Motor shafts and driven axles in a light indoor robot lie 32 mm apart and must turn at the same speed, and this gear passes the torque between them: 0.55 N m for long spells, 2.2 N m at stall, 150 rpm, both directions, dry. It seats on a hub face with a 7.9 mm pilot, 2.5 mm long, and four tapped 6-32 holes on a 16 mm circle. On two of the motor shafts a wheel rim turns 11 mm beyond that hub face, and the 3.5 mm screw heads must pass inside it too; six gears are needed a year.

Equal speeds at 32 mm centres mean a 32 mm pitch circle on both shafts, so one gear serves all six places. I take 40 teeth of module 0.8 at 20 degrees.

At stall the tooth force is 2.2 / 0.016 = 138 N. With 6 mm of face and a form factor of 0.39, the root stress is 138 / (6 x 0.8 x 0.39) = 74 MPa, which is easy for 6061-T6. The face stays at 6 mm because heads of 3.5 mm then leave 1.5 mm to the wheel rim.

The blank is turned, its 8 mm bore reamed and its four 3.7 mm holes drilled. The teeth are then hobbed with the blank held on that bore, so they run true to the bore. On the 7.9 mm pilot a gear can still sit 0.05 mm off centre. Each tooth is 0.08 mm thin at the pitch circle, so a pair has 0.16 mm of backlash to run dry in. Two gears that sit off toward each other take 2 x 0.1 x tan 20 = 0.07 mm of it, and 0.09 mm is left.

CAD program (CadQuery, mm):

```python
"""Gear."""

import math
import cadquery as cq

RIGHT, LEFT = -1, 1
SIDES = (RIGHT, LEFT)
LARGE_HOLE = 8
SMALL_HOLE = 3.7  # clears a 6-32 screw
RING = 8  # radius of the circle of small holes
HUB_HOLES = [(RING * math.cos(math.radians(a)), RING * math.sin(math.radians(a))) for a in (45, 135, 225, 315)]
BORE_LEAD_IN = 0.3
MODULE, TEETH, PRESSURE_ANGLE, BACKLASH, GEAR_T = 0.8, 40, 20, 0.08, 6


def polar(radius, angle):
    return (radius * math.cos(math.radians(angle)), radius * math.sin(math.radians(angle)))


def through_bore(d, low, high):
    """Along Z, with a lead-in at each mouth."""
    r, mouth = d / 2, d / 2 + BORE_LEAD_IN
    return (
        cq.Workplane("XZ")
        .polyline([(0, low), (mouth, low), (r, low + BORE_LEAD_IN), (r, high - BORE_LEAD_IN), (mouth, high), (0, high)])
        .close()
        .revolve(360, (0, 0, 0), (0, 1, 0))
    )


def make_gear():
    """Involute spur gear with a tooth on +X."""
    pitch_r = MODULE * TEETH / 2
    base_r, root_r, tip_r = pitch_r * math.cos(math.radians(PRESSURE_ANGLE)), pitch_r - 1.25 * MODULE, pitch_r + MODULE

    def half_tooth(radius):
        involute = lambda a: math.tan(a) - a
        pressure = math.acos(min(base_r / radius, 1))
        return math.degrees((math.pi * MODULE / 2 - BACKLASH) / (2 * pitch_r) + involute(math.radians(PRESSURE_ANGLE)) - involute(pressure))

    outline = cq.Workplane("XY").moveTo(*polar(root_r, -half_tooth(root_r)))
    for k in range(TEETH):
        middle = 360 * k / TEETH
        right, left = [[polar(r, middle + s * half_tooth(r)) for r in (root_r, pitch_r, tip_r)] for s in SIDES]
        if k > 0:
            outline = outline.lineTo(*right[0])
        outline = (
            outline.threePointArc(right[1], right[2])
            .lineTo(*left[2])
            .threePointArc(left[1], left[0])
        )

    return (
        outline.close()
        .pushPoints(HUB_HOLES)
        .circle(SMALL_HOLE / 2)
        .extrude(GEAR_T)
        .cut(through_bore(LARGE_HOLE, 0, GEAR_T))
    )


result = make_gear()
```
